Steel plate from 1 to 25 mm thick and up to 43 HRC is pressed by this piece against a pad in a 3 t lifting clamp. It turns up to 80° on a 20.8 mm pin between bosses 17.2 mm apart; from that pin, with the jaws shut, a 17.8 mm rivet at (31.3, 5.7) pushes it toward the plate, and the pad's pin is at (79, 15) with the pad's face 18 mm in front of it and tipped back 8°. In a straight lift the rivet pushes with 41 kN at a lever of 30.6 mm while the plate drags down on it with 14.7 kN, and raising a thick plate from the floor brings up to 60 kN on the rivet and 90 kN of grip; the clamp works outdoors in scale and dust, users must be able to see the wear, and 5,000 a year are needed.

The rim is a spiral, so every thickness meets the teeth at the same 24°. From 1 to 25 mm plate this takes 66° of turn, inside the 80° there is; a 10° spiral would need 166°. At 24° the straight lift gives (14.7 cos 24° + 1,260 / 63.6) / sin 24° = 82 kN of grip.

The teeth have to bite plate of 43 HRC without chipping. So the cam is forged in 16MnCr5 and case hardened to 58 HRC, 0.5 mm deep, over a tough core. The 21 crests are cut at a 4.5 mm pitch, about 1.1 mm deep, with round gullets of 2.5 mm radius. Across its 16 mm width the rim is crowned to a 50 mm radius, so the teeth bite in the middle first.

Two grooves 0.6 mm below the crests vanish as the teeth wear down. Both bores are ground after hardening, and 12 mm of metal stays between them.

The part in FreeCAD (millimetres):

```python
"""Cam."""

import FreeCAD as App
import Part
from FreeCAD import Vector
from math import asin, atan2, cos, degrees, log, radians, sin, sqrt, tan


def polar(radius, angle):
    return Vector(radius * cos(radians(angle)), radius * sin(radians(angle)), 0)


def turned(vector, angle):
    """The unit vector at an angle to the given one."""
    return polar(1, degrees(atan2(vector.y, vector.x)) + angle)


TOP_PIN, CAM_PIN, PAD_PIN = Vector(55, 172, 0), Vector(39, 60, 0), Vector(118, 75, 0)
LINK_ARM = Vector(-18, -38, 0)
LINK_LENGTH, LINK_ANGLE = 76, -64
UPPER_RIVET = TOP_PIN + LINK_ARM
LOWER_RIVET = UPPER_RIVET + polar(LINK_LENGTH, LINK_ANGLE)
CAM_ARM = LOWER_RIVET - CAM_PIN
PIN_BORE = 21
RIVET_BORE = 18
CORE = 8
DRAFT = 7
EDGE = 2
STOCK = 1
CAM = [(0, 0, 17), (-14, -10, 4.5), (-3, -28, -10), (13.5, -27.5, 5.5), (17, 6, 38), (12, 22, 51.5), (59.5, 36, 4), (24, 7, 19)]
GRIP_ANGLE, TOOTH_PITCH, TOOTH_LAND, GULLET_R, TEETH = 24, 4.5, 0.4, 2.5, range(-16, 5)
CROWN_R = 50  # across the teeth, so that they bite in the middle first
WEAR_AT, WEAR_WIDTH, WEAR_DEPTH, RUN_OUT = 4, 1, 0.6, 12  # two grooves that show the wear
PAD_FACE = 18
PAD_TILT = -8


def belt(circles, inset=0, z=0):
    """A wire of arcs of the circles and the tangents between them, or so far inside it."""
    following = circles[1:] + circles[:1]
    runs = []
    for (x0, y0, r0), (x1, y1, r1) in zip(circles, following):
        step = Vector(x1 - x0, y1 - y0, 0)
        out = degrees(atan2(step.y, step.x) + asin((r0 - r1) / step.Length)) - 90
        runs.append((Vector(x0, y0, 0) + polar(r0 - inset, out), Vector(x1, y1, 0) + polar(r1 - inset, out)))
    edges = []
    for (a, b), (c, _), (x, y, r) in zip(runs, runs[1:] + runs[:1], following):
        centre = Vector(x, y, 0)
        middle = centre + turned((b + c) * 0.5 - centre, 0) * abs(r - inset)
        edges += [Part.LineSegment(a, b).toShape(), Part.Arc(b, middle, c).toShape()]
    return Part.Wire(edges).translated(Vector(0, 0, z))


def drafted(circles, height, angle, edge):
    """The belt raised to a height, with draft and a rounded top edge."""
    top = belt(circles, height * tan(radians(angle)), height)
    body = Part.makeLoft([belt(circles), top], True, True)
    top_face = max(body.Faces, key=lambda face: face.CenterOfMass.z)
    return body.makeFillet(edge, top_face.Edges)


def crests():
    """Tooth crests at an even pitch on a spiral of constant grip angle; crest 0 lies on the pad."""
    grip = radians(GRIP_ANGLE)
    touch = ((PAD_PIN - CAM_PIN).dot(polar(1, PAD_TILT)) - PAD_FACE) / cos(grip)
    radii = [touch + i * TOOTH_PITCH * sin(grip) for i in TEETH]
    return [polar(r, GRIP_ANGLE + PAD_TILT + degrees(log(r / touch) / tan(grip))) for r in radii]


def gullets():
    lift = sqrt(GULLET_R**2 - ((TOOTH_PITCH - TOOTH_LAND) / 2) ** 2)
    return [(a + b) * 0.5 + turned(b - a, -90) * lift for a, b in zip(crests(), crests()[1:])]


def crown(z):
    return CROWN_R - sqrt(CROWN_R**2 - z**2)


def cam_rim(inset=0):
    """Arcs through the crests, or so far inside them, with a straight run-out at each end."""
    points = [p - turned(p, -GRIP_ANGLE) * inset for p in crests()]
    arcs = [Part.Arc(*points[i:i + 5:2]).toShape() for i in range(0, len(points) - 1, 4)]
    start = points[0] - arcs[0].tangentAt(arcs[0].FirstParameter) * RUN_OUT
    end = points[-1] + arcs[-1].tangentAt(arcs[-1].LastParameter) * RUN_OUT
    return [Part.LineSegment(start, points[0]).toShape(), *arcs, Part.LineSegment(points[-1], end).toShape()]


def beyond_rim(inset, z):
    """The outline of the region outside the rim, at a height."""
    rim = cam_rim(inset)
    start = rim[0].valueAt(rim[0].FirstParameter)
    middle = rim[3].valueAt(rim[3].FirstParameter)
    end = rim[-1].valueAt(rim[-1].LastParameter)
    corners = [end, end * 2, middle * 2, start * 2, start]
    sides = [Part.LineSegment(a, b).toShape() for a, b in zip(corners, corners[1:])]
    return Part.Wire([*rim, *sides]).translated(Vector(0, 0, z))


def bore(centre, diameter):
    return Part.makeCylinder(diameter / 2, 2 * CORE, Vector(centre.x, centre.y, -CORE))


half = drafted(CAM, CORE + STOCK, DRAFT, EDGE)
cam = half.fuse(half.mirror(Vector(0, 0, 0), Vector(0, 0, 1)))
outside = Part.makeLoft([beyond_rim(crown(z), z) for z in (-CORE - STOCK, 0, CORE + STOCK)], True, False, False, 8)
cam = cam.cut(outside)
cam = cam.common(Part.makeBox(600, 600, 2 * CORE, Vector(-300, -300, -CORE)))  # both faces are milled

cam = cam.cut([bore(p, 2 * GULLET_R) for p in gullets()])

for z in (WEAR_AT, -WEAR_AT):
    groove = Part.Face(beyond_rim(WEAR_DEPTH, z - WEAR_WIDTH / 2)).extrude(Vector(0, 0, WEAR_WIDTH))
    cam = cam.cut(groove)

result = cam.cut([bore(Vector(0, 0, 0), PIN_BORE), bore(CAM_ARM, RIVET_BORE)]).removeSplitter()
Part.show(result)
```
